- Takes the torque of a friction hinge down into a fold-down screen's plastic case. One at each side: 3,000 a year.
- Datum: hinge axis; y toward the viewer, z up, the screen hanging down.
- Hinge shaft: 4.0 square, sides parallel to y and z.
- Pocket in the case: 2.2 wide at y = 0, narrowing to 2.04 at its floors, which lie at y = ±4.5. Round the axis it is a bore of radius 5.
- The rear floor runs on down past z = -70. The front floor ends at z = -16, where the LCD begins; the LCD's back is at y = 1.5.
- In use the hinge gives 0.2 N m either way.
- Worst case: a hand lifts the screen's lower edge with 20 N against the hinge's stop, 100 mm from the axis. That is 2 N m, half of it for each arm.

A 4 mm square is a poor place to put 1 N m into plastic. The arm carries it 70 mm down the rear floor instead, where it becomes 1,000 / 70 = 14 N.

It is 2 mm sheet, which fits the narrow end of the pocket. Below the head it is 5 wide, which keeps it 1 mm behind the LCD. Bending there is 14.3 x 53 / (2 x 5² / 6) = 91 MPa, under half the yield of 304 stainless. From z = -30 it tapers to 2.5 at the tip, as the bending moment falls.

The head fills the 9 mm between the floors down to z = -13.5, so it also bears on the front floor when the torque reverses.

The outline is laser-cut with a round pilot hole, through which the square is broached to 4.03. The 0.03 of clearance lets the shaft slide in with little play in the screen.

CAD program (build123d, mm):

```python
"""Display arm."""

from functools import cache
from math import radians, tan
from build123d import *

WALL = 2.0
DISPLAY_T = 13.0
BARREL_R = 7.0
HINGE_SQUARE = 4.0
ARM_T = 2.0
ARM_L = 70.0
ARM_H = 5.0
ARM_SQUARE = HINGE_SQUARE + 0.03
CUT = Mode.SUBTRACT
APART = Mode.PRIVATE
RIGHT = (1, 0, 0)
FRONT = (0, 1, 0)
UP = (0, 0, 1)
AXES = {"x": (FRONT, UP, RIGHT), "y": (RIGHT, UP, FRONT), "z": (RIGHT, FRONT, UP)}


def outline(corners):
    """A sketch through corners (u, v), or (u, v, radius) where they are rounded."""
    points = [c[:2] for c in corners]
    area = sum(a[0] * b[1] - a[1] * b[0] for a, b in zip(points, points[1:] + points[:1]))
    with BuildSketch(mode=APART) as sketch:
        Polygon(*(points if area > 0 else points[::-1]), align=None)
        for radius in sorted({c[2] for c in corners if len(c) > 2 and c[2] > 0}):
            places = [Vector(c[:2]) for c in corners if len(c) > 2 and c[2] == radius]
            fillet([v for v in sketch.vertices() if any((Vector(v) - place).length < 1e-4 for place in places)], radius)
    return sketch.face()


def oblong(u0, u1, v0, v1, radius=0):
    return [(u0, v0, radius), (u1, v0, radius), (u1, v1, radius), (u0, v1, radius)]


def centred(u, v, width, height, radius=0):
    return oblong(u - width / 2, u + width / 2, v - height / 2, v + height / 2, radius)


def prisms(axis, outlines, start, end, mode=Mode.ADD, draft=0):
    """Outlines extruded along an axis, narrowing by draft from start to end. Corners are (y, z), (x, z) or (x, y)."""
    u, v, way = map(Vector, AXES[axis])
    plane = Plane(way * start, x_dir=u, z_dir=way * (1 if end > start else -1))
    flip = round(plane.y_dir.dot(v))
    solids = []
    for corners in outlines:
        with BuildPart(mode=APART) as feature:
            extrude(outline([(c[0], flip * c[1], *c[2:]) for c in corners]), abs(end - start), dir=UP)
        sides = feature.faces().filter_by(Axis.Z, reverse=True)
        solids.append(plane * (feature.solid().draft(sides, Plane.XY, draft) if draft else feature.solid()))
    if mode != APART:
        add(solids, mode=mode)
    return solids


def prism(axis, corners, start, end, mode=Mode.ADD, draft=0):
    return prisms(axis, [corners], start, end, mode, draft)[0]


def rounds(axis, centres, d, start, end, mode=Mode.ADD, draft=0, end_d=None):
    """Round bosses or holes along an axis: d at start, narrowing by draft, or to end_d."""
    u, v, way = map(Vector, AXES[axis])
    length = abs(end - start)
    end_d = d - 2 * length * tan(radians(draft)) if end_d is None else end_d
    planes = [Plane(u * a + v * b + way * start, x_dir=u, z_dir=way * (1 if end > start else -1)) for a, b in centres]
    add([Solid.make_cylinder(d / 2, length, p) if end_d == d else Solid.make_cone(d / 2, end_d / 2, length, p) for p in planes], mode=mode)


def turned(*steps, mode=Mode.ADD):
    """Diameters (d, from, to) about z."""
    for d, start, end in steps:
        rounds("z", [(0, 0)], d, start, end, mode)


@cache
def make_display_arm():
    """Sits on a hinge's square and takes its torque down into the display; x is the display's y"""
    floor, head = DISPLAY_T / 2 - WALL, BARREL_R - WALL
    with BuildPart() as p:
        prism("z", [(-floor, 0), (-floor, -ARM_L, 1), (ARM_H / 2 - floor, -ARM_L, 1), (ARM_H - floor, -30), (ARM_H - floor, -15.5, 2), (floor, -13.5, 1), (floor, 0)], 0, ARM_T)
        turned((2 * head, 0, ARM_T))
        prism("z", centred(0, 0, ARM_SQUARE, ARM_SQUARE), 0, ARM_T, CUT)
    return p.part


result = make_display_arm()
```
